Two fuses and their bars stay live at 540 V after the breaker opens, and need a guard that a 12.5 mm probe cannot pass but a fitter can see through. Datum: the front of a post for an M4 screw; a second is 61 mm right and 205 mm up. The mounting plate is 95 mm behind. The breaker, its shoulders level with the posts, fills the left from x = -28.5, z = 75 to 215. An upright closes the right at x = 76. The shelf's lip is 79 mm behind, and the module's top at z = -104. Fuses reach forward to 16 mm behind the datum. Two 30 × 5 mm bars enter 55 to 60 mm behind it: one from the left at z = -55, with a baffle behind it, one from below at x = -6, leaning right. 3000 a year.

Clear flame-retardant polycarbonate lets the fitter see the fuses. A 2 mm sheet can be cut on a steel-rule die and its rims bent hot, a cheap tool for 3000 a year.

The front is 140 mm wide and 324 mm high. It rests on the posts and the breaker's shoulder, with two 4.5 mm holes for the screws. Its right edge ends 6 mm from the upright, so no rim is needed there.

The other edges are folded back. The top and left rims are 91 mm deep and stop 4 mm from the plate; the left one runs only up to 4 mm below the breaker, which closes the rest. The lower rim is 75 mm deep and stops 4 mm from the shelf's lip, 4 mm above the module.

Notches let the two bars in, with 4 mm in front of them. The lower notch is wider on the right, where its bar leans.

CAD program (CadQuery, mm):

```python
"""Fuse shield. Closes in what stays live with the breaker open; its lower rim reaches over the top module to the shelf's lip. Origin: its first post."""

import cadquery as cq

CLEAR = {3: 3.4, 4: 4.5, 5: 5.5, 6: 6.6, 8: 9, 10: 11, 12: 14}  # clearance holes
SHELF_Y = 130
RELIEF = 2  # between a flange's end and the next bend
FASCIA_D = 14
END_BAR_T = 5
BAR_W = 30
BAR_T = 5
BAR_Y = SHELF_Y - FASCIA_D - END_BAR_T
INSULATOR_H = 35
PLATE_Y = BAR_Y + INSULATOR_H
BREAKER_W = 140
BREAKER_D = 105
BREAKER_Z = 1735
OUTER_LANE = 192
FUSES_X = (120, OUTER_LANE)
FUSE_Z = 1590
FUSE_CENTRES = 110
FUSE_LOW = FUSE_Z - FUSE_CENTRES / 2
SHIELD_T = 2
POST_L = BREAKER_D - 10
SHIELD_GAP = 4
FUSE_SHIELD = (86, 226, 1490, 1814)
MAIN_BAR_NOTCH = (131, 174)  # in the fuse shield's lower rim
FUSE_POSTS = [(sum(FUSES_X) / 2, FUSE_Z), (217, 1795)]


def about(origin, points):
    return [(u - origin[0], v - origin[1]) for u, v in points]


SHIELD_CORNER, TO_PLATE, TO_BARS = 2 * SHIELD_T + RELIEF, POST_L - SHIELD_GAP, POST_L - INSULATOR_H - BAR_T - SHIELD_GAP


def shield_return(corner, inward, along, depth, length):
    """A shield's rim, folded back by `depth` at `corner`; inward is the way to the shield's middle, along the way of the bend."""
    t = SHIELD_T
    return (
        cq.Workplane(cq.Plane(origin=corner, xDir=inward, normal=along))
        .moveTo(0, depth)
        .lineTo(0, t)
        .tangentArcPoint((2 * t, -t), relative=False)
        .lineTo(SHIELD_CORNER, -t)
        .lineTo(SHIELD_CORNER, 0)
        .lineTo(2 * t, 0)
        .tangentArcPoint((t, t), relative=False)
        .lineTo(t, depth)
        .close()
        .extrude(length)
    )


origin, to_lip = FUSE_POSTS[0], TO_PLATE - PLATE_Y + SHELF_Y
(x0, z0), (x1, z1) = about(origin, [FUSE_SHIELD[::2], FUSE_SHIELD[1::2]])
left, low, breaker = x0 + SHIELD_CORNER, z0 + SHIELD_CORNER, BREAKER_Z - BREAKER_W / 2 - origin[1]
under = FUSE_LOW - origin[1] - BAR_W / 2 - SHIELD_GAP
over = FUSE_LOW - origin[1] + BAR_W / 2 + SHIELD_GAP

plate = cq.Workplane(origin=(left, -SHIELD_T, low)).box(
    x1 - left, SHIELD_T, z1 - SHIELD_CORNER - low, centered=False
)
top_rim = shield_return((left, 0, z1), (0, 0, -1), (1, 0, 0), TO_PLATE, x1 - left)
lower_rim = shield_return((x1, 0, z0), (0, 0, 1), (-1, 0, 0), to_lip, x1 - left)
left_rim = shield_return((x0, 0, low), (1, 0, 0), (0, 0, 1), TO_PLATE, breaker - SHIELD_GAP - low)

# the two main bars pass
side_notch = (
    cq.Workplane("YZ", origin=(x0, 0, 0))
    .polyline([(to_lip, z0), (POST_L, z0), (POST_L, over), (TO_BARS, over), (TO_BARS, under), (to_lip, under)])
    .close()
    .extrude(SHIELD_T)
    .edges("|X")
    .edges("<Y")
    .fillet(4)
)
notch_x0, notch_x1 = (x - origin[0] for x in MAIN_BAR_NOTCH)
lower_notch = (
    cq.Workplane(origin=(notch_x0, TO_BARS, z0))
    .box(notch_x1 - notch_x0, POST_L - TO_BARS, SHIELD_T, centered=False)
    .edges("|Z")
    .fillet(4)
)
post_holes = (
    cq.Workplane("XZ")
    .pushPoints(about(origin, FUSE_POSTS))
    .circle(CLEAR[4] / 2)
    .extrude(SHIELD_T)
)

result = (
    plate.union(top_rim)
    .union(lower_rim)
    .union(left_rim)
    .cut(side_notch)
    .cut(lower_notch)
    .cut(post_holes)
)
```
